Needed 6,000 times a year, this coupling joins the sliding air tube of a spray gun to its air valve. The tube ends in a male 1/8-27 NPT thread, the valve in a male 1/4-18 NPT thread that engages about 8 mm. Taking the rear face of the tube's fixed bush as zero, the tube's thread runs from 1.5 to 10.5 mm back; the gun's body surrounds the coupling with a 14 mm bore from 4 to 8, which widens to 20.6 by 11.3 and ends at 17. The tube slides 15 mm backwards from this position and may go 1.5 mm forwards. Both joints must be wrenched tight and hold 8 bar, and the hose can tug sideways with 100 N, 86 mm behind zero. Water gets everywhere.

Two male threads of different size call for a female coupling, turned from 17 mm hexagon bar so that a spanner can hold it against both joints. Stainless 304 matches the wet surroundings.

The body's bore gives it its stepped shape. A 13 mm neck, 6 mm long, leaves 0.5 mm a side in the 14 mm bore, and the hexagon begins where the body widens; its 19.6 mm corners clear the 20.6 mm mouth. The front face stands 4 mm behind the bush, so the tube can move forward without touching.

Both bores have straight coupling threads, in which the male tapers wedge with sealant. The valve's thread is 10.5 mm deep, more than the 8 mm it engages.

The neck's end is the weak section, with 1.45 mm of wall: 100 N × 76 mm / 137 mm³ = 55 MPa, far below yield.

CAD program (CadQuery, mm):

```python
"""Valve socket. The tube's hexagon end, a coupling from 1/8 to 1/4 inch pipe.

z runs backwards along the tube; the rear face of the tube's bush is at z = 126.5.
"""

from math import cos, radians, tan
import cadquery as cq

DRILL_POINT = tan(radians(31))
PIPE_D, PIPE_DRILL = 13.45, 11.5  # the 1/4-18 NPSC thread for the valve, drawn plain, and its tapping drill
PIPE_DEPTH = 10.5
PIPE_DRILLED = 13
TAIL_PIPE_D = 10.1
SOCKET_AF, SOCKET_END = 17, 151
SOCKET_X, SOCKET_HEX, SOCKET_NECK_D = 130.5, 136.5, 13


def turned(profile):
    """A solid of revolution about z from points (radius, z)."""
    return cq.Workplane("XZ").polyline(profile).close().revolve(360, (0, 0, 0), (0, 1, 0))


def hexagon(af, start, end):
    """A length of hexagon bar along z."""
    return cq.Workplane("XY").workplane(offset=start).polygon(6, af / cos(radians(30))).extrude(end - start)


corner, neck, floor, thread_end = SOCKET_AF / 2 + 1.4, SOCKET_NECK_D / 2, SOCKET_END - PIPE_DRILLED, SOCKET_END - PIPE_DEPTH
socket = turned([(TAIL_PIPE_D / 2, SOCKET_X), (neck - 0.3, SOCKET_X), (neck, SOCKET_X + 0.3), (neck, SOCKET_HEX),
                 (corner, SOCKET_HEX + corner - neck), (corner, SOCKET_END - 0.9), (corner - 1.6, SOCKET_END),
                 (PIPE_D / 2, SOCKET_END), (PIPE_D / 2, thread_end), (PIPE_DRILL / 2, thread_end), (PIPE_DRILL / 2, floor),
                 (TAIL_PIPE_D / 2, floor - (PIPE_DRILL - TAIL_PIPE_D) / 2 * DRILL_POINT)])
socket = socket.intersect(hexagon(SOCKET_AF, SOCKET_X, SOCKET_END))

result = socket
```
